Tools bolt to this turning end of a robot's last joint. Distances run inward from the tool face.

- Tool: ISO 9409-1-50-4-M6, with a Ø31.5 recess and a 6 mm pin. Tools change often.
- Collar round the face: opening Ø74, 7.5 deep.
- Lip seal, bore 63, from 7.5 to 11.5.
- Crossed roller bearing, bore 50, 8 wide, from 14.5; a ring on eight M4 screws (Ø41) clamps it from behind.
- Gear cup: bears at 29.5 on a Ø32 face, eight M5 screws on Ø24.
- Steel cable tube, Ø16.04, pressed 12 deep into that face.
- M8 tool socket: M12 × 1 thread 5 long, hexagon 14, 5.5 high, fitted from the front and clear of the recess.

Load: 13 kg centred 100 mm ahead of the face; 80 N m about the axis. IP54; 200 a year.

Tools come and go, and the M6 threads are only 8 mm deep, so I choose 7075-T6 for its strength. The seats share one axis, which makes it a turned part; drilling and milling follow, then tumbling and anodising.

Behind a Ø73 disc, 7 mm thick, the steps get smaller toward the gear: Ø63 for the seal, Ø55 as the bearing's shoulder, Ø49.99 for its bore and Ø32 for the gear cup. Seal, bearing and gear therefore go on from the rear. The bearing's seat ends 0.2 mm short of the bearing, so the clamp ring presses on the bearing and not on the flange.

In front, the recess is 6 mm deep. A Ø21 well goes 6 mm further and hides the tool socket, so the recess stays free. The pocket round the pin hole is only 0.5 mm deep, so that a short pin still locates. The face also has a second pocket, two curved slots and eight dimples.

The model, in FreeCAD:

```python
"""Tool flange. The tool face lies at z = -75.5, and +z runs inward from it, toward the gear."""

import math
import FreeCAD as App
import Part
from FreeCAD import Vector

REGISTER = 0.01  # the play of the main bearing's seats, and of the pilots that centre the gear
INNER_PINCH = 0.2  # the rings that clamp a bearing stand so far off their seats: more than its width (0 to -0.12) and their faces stray
SEAM_GAP = 0.5  # between links that turn on each other
LEAD_IN, EDGE = 0.5, 0.3
PITCH = {2: 0.4, 2.5: 0.45, 3: 0.5, 4: 0.7, 5: 0.8, 6: 1, 8: 1.25, 10: 1.5}
TAP_DRILL = {2: 1.6, 2.5: 2.05, 3: 2.5, 4: 3.3, 5: 4.2, 6: 5, 8: 6.8, 10: 8.5}
DRILL_POINT = 140
CUP_SCREWS = 8
TUBE_SEAT = 12


class JointSize:
    """The sizes of one joint module. z runs along its axis, from the output toward the motor."""

    def __init__(s, front, main, main_front, shoulder, seal, seal_back, link_circle, link_screws, link_screw, clamp, boss, cup_circle, cup_screw):
        s.front, s.main, s.main_front, s.shoulder = front, main, main_front, shoulder
        s.seal, s.seal_back = seal, seal_back
        s.link_circle, s.link_screws, s.link_screw, s.clamp = link_circle, link_screws, link_screw, clamp
        s.boss, s.cup_circle, s.cup_screw = boss, cup_circle, cup_screw
        s.face = s.front - SEAM_GAP  # where the next link bears on the output
        s.main_back = s.main_front + s.main[2]
        s.flange_step = s.main_back - INNER_PINCH
        s.cup_face = s.main_back + s.clamp + s.link_screw[0] + 1


WRIST = JointSize(
    front=-75, main=(50, 66, 8), main_front=-61, shoulder=55, seal=(63, 71, 4), seal_back=-64,
    link_circle=41, link_screws=8, link_screw=(4, 12), clamp=2,
    boss=(32, 16, 3), cup_circle=24, cup_screw=(5, 12))
WRIST_DISC = (73, 7)
CLAMP_SCREW = (4, 10)
TOOL_CIRCLE, TOOL_THREAD, TOOL_RECESS, TOOL_PIN = 50, 6, (31.5, 6), 6
TOOL_POCKET, TOOL_POCKET_R, TOOL_SLOT, TOOL_SLOT_R, TOOL_SLOT_SPAN, TOOL_RELIEF = 12, 23.5, 4.5, 20.5, 56, 2.5
TOOL_DIMPLE, TOOL_DIMPLE_CIRCLE, TOOL_DIMPLE_ANGLE = 6, 64.5, 22.5
TOOL_PIN_RELIEF, TOOL_SOCKET_THREAD, TOOL_SOCKET_WELL = 0.5, (12, 1), (21, 6)  # the socket lies under the floor of the recess, which stays free


def polar(r, angle, z=0):
    return Vector(r * math.cos(math.radians(angle)), r * math.sin(math.radians(angle)), z)


def section(*corners):
    """Half the section of a turned piece, through corners (r, z). A third number chamfers the corner."""
    points = []
    for k, c in enumerate(corners):
        corner = Vector(c[0], 0, c[1])
        if len(c) > 2:
            for other in (corners[k - 1], corners[(k + 1) % len(corners)]):
                along = Vector(other[0], 0, other[1]) - corner
                points.append(corner + along * (c[2] / along.Length))
        else:
            points.append(corner)
    return Part.Face(Part.makePolygon(points + points[:1]))


def turned(half):
    """The solid that half a section sweeps about z."""
    solid = half.revolve(Vector(0, 0, 0), Vector(0, 0, 1), 360)
    if solid.Volume < 0:
        solid.reverse()
    return solid


def on_circle(circle, count, z, start=0, down=False):
    """Places on a bolt circle, looking up or down."""
    turn = App.Rotation(Vector(1, 0, 0), 180 if down else 0)
    return [App.Placement(polar(circle / 2, start + 360 * k / count, z), turn) for k in range(count)]


class Holes:
    """A pattern of like holes. Each place is a mouth, with z pointing out of the metal."""

    def __init__(self, places, d, depth, through=False, thread=0, thread_depth=0):
        self.places, self.d, self.depth, self.through = places, d, depth, through
        self.thread, self.thread_depth = thread, thread_depth


def tapped(m, places, grip):
    """Threads for a screw that reaches grip deep."""
    depth = round(grip + 1.6 * PITCH[m], 1)
    return Holes(places, TAP_DRILL[m], round(depth + 2 * PITCH[m], 1), False, m, depth)


def drill(part, patterns):
    """Cuts hole patterns into the part."""
    tools = []
    for h in patterns:
        r = h.d / 2
        wall = [(h.thread / 2 or r, 0.2)]
        if h.thread and h.thread_depth < h.depth:
            wall += [(h.thread / 2, -h.thread_depth), (r, -h.thread_depth)]
        point = 0 if h.through else r / math.tan(math.radians(DRILL_POINT / 2))
        tool = turned(section((0, 0.2), *wall, (r, -h.depth), (0, -h.depth - point)))
        tools += [tool.transformed(at.toMatrix()) for at in h.places]
    return part.cut(tools)


def link_places(s, z):
    return on_circle(s.link_circle, s.link_screws, z, 180 / s.link_screws)


def flange_section(s):
    journal, seat, tube = s.seal[0] / 2, (s.main[0] - REGISTER) / 2, s.boss[1] / 2
    bore, floor, (well, deep) = TOOL_SOCKET_THREAD[0] / 2, s.face + TOOL_RECESS[1], TOOL_SOCKET_WELL
    front = [(bore, floor + deep), (well / 2, floor + deep), (well / 2, floor, EDGE), (TOOL_RECESS[0] / 2, floor), (TOOL_RECESS[0] / 2, s.face, LEAD_IN)]
    disc, back, step = WRIST_DISC[0] / 2, s.face + WRIST_DISC[1], s.seal_back + 0.8
    outside = [(disc, s.face, LEAD_IN), (disc, back, EDGE), (journal, back), (journal, step, LEAD_IN), (s.shoulder / 2, step), (s.shoulder / 2, s.main_front)]
    return section(*front, *outside, (seat, s.main_front), (seat, s.flange_step, LEAD_IN), (s.boss[0] / 2, s.flange_step), (s.boss[0] / 2, s.cup_face, EDGE),
                   (tube, s.cup_face, LEAD_IN), (tube, s.cup_face - TUBE_SEAT), (bore, s.cup_face - TUBE_SEAT))


def cup_places(s, z):
    return on_circle(s.cup_circle, CUP_SCREWS, z)


def flange_holes(s):
    rear = [tapped(s.cup_screw[0], cup_places(s, s.cup_face), s.cup_screw[1] - s.boss[2]),
            tapped(CLAMP_SCREW[0], link_places(s, s.flange_step), CLAMP_SCREW[1] - s.clamp)]
    front = [Holes(on_circle(2 * TOOL_POCKET_R, 1, s.face, 0, down=True), TOOL_POCKET, TOOL_RELIEF, True),
             Holes(on_circle(2 * TOOL_POCKET_R, 1, s.face, 180, down=True), TOOL_POCKET, TOOL_PIN_RELIEF, True),
             Holes(on_circle(TOOL_DIMPLE_CIRCLE, 8, s.face, TOOL_DIMPLE_ANGLE, down=True), TOOL_DIMPLE, TOOL_RELIEF, True),
             Holes(on_circle(TOOL_CIRCLE, 4, s.face, 45, down=True), TAP_DRILL[TOOL_THREAD], 9.6, False, TOOL_THREAD, 8),
             Holes(on_circle(TOOL_CIRCLE, 1, s.face, 180, down=True), TOOL_PIN, 9)]
    return rear + front


def arc_slot(middle, z):
    """A round-ended slot along an arc about z, TOOL_RELIEF deep."""
    start, end = middle - TOOL_SLOT_SPAN / 2, middle + TOOL_SLOT_SPAN / 2
    r, half = TOOL_SLOT_R, TOOL_SLOT / 2
    inner, outer = r - half, r + half
    arcs = [Part.Arc(polar(outer, start, z), polar(outer, middle, z), polar(outer, end, z)),
            Part.Arc(polar(outer, end, z), polar(r, end, z) + polar(half, end + 90), polar(inner, end, z)),
            Part.Arc(polar(inner, end, z), polar(inner, middle, z), polar(inner, start, z)),
            Part.Arc(polar(inner, start, z), polar(r, start, z) + polar(half, start - 90), polar(outer, start, z))]
    return Part.Face(Part.Wire([arc.toShape() for arc in arcs])).extrude(Vector(0, 0, TOOL_RELIEF))


def make_tool_flange():
    s = WRIST
    flange = turned(flange_section(s))
    flange = drill(flange, flange_holes(s))
    flange = flange.cut([arc_slot(middle, s.face) for middle in (90, 270)])
    return flange.removeSplitter()


result = make_tool_flange()
Part.show(result)
```
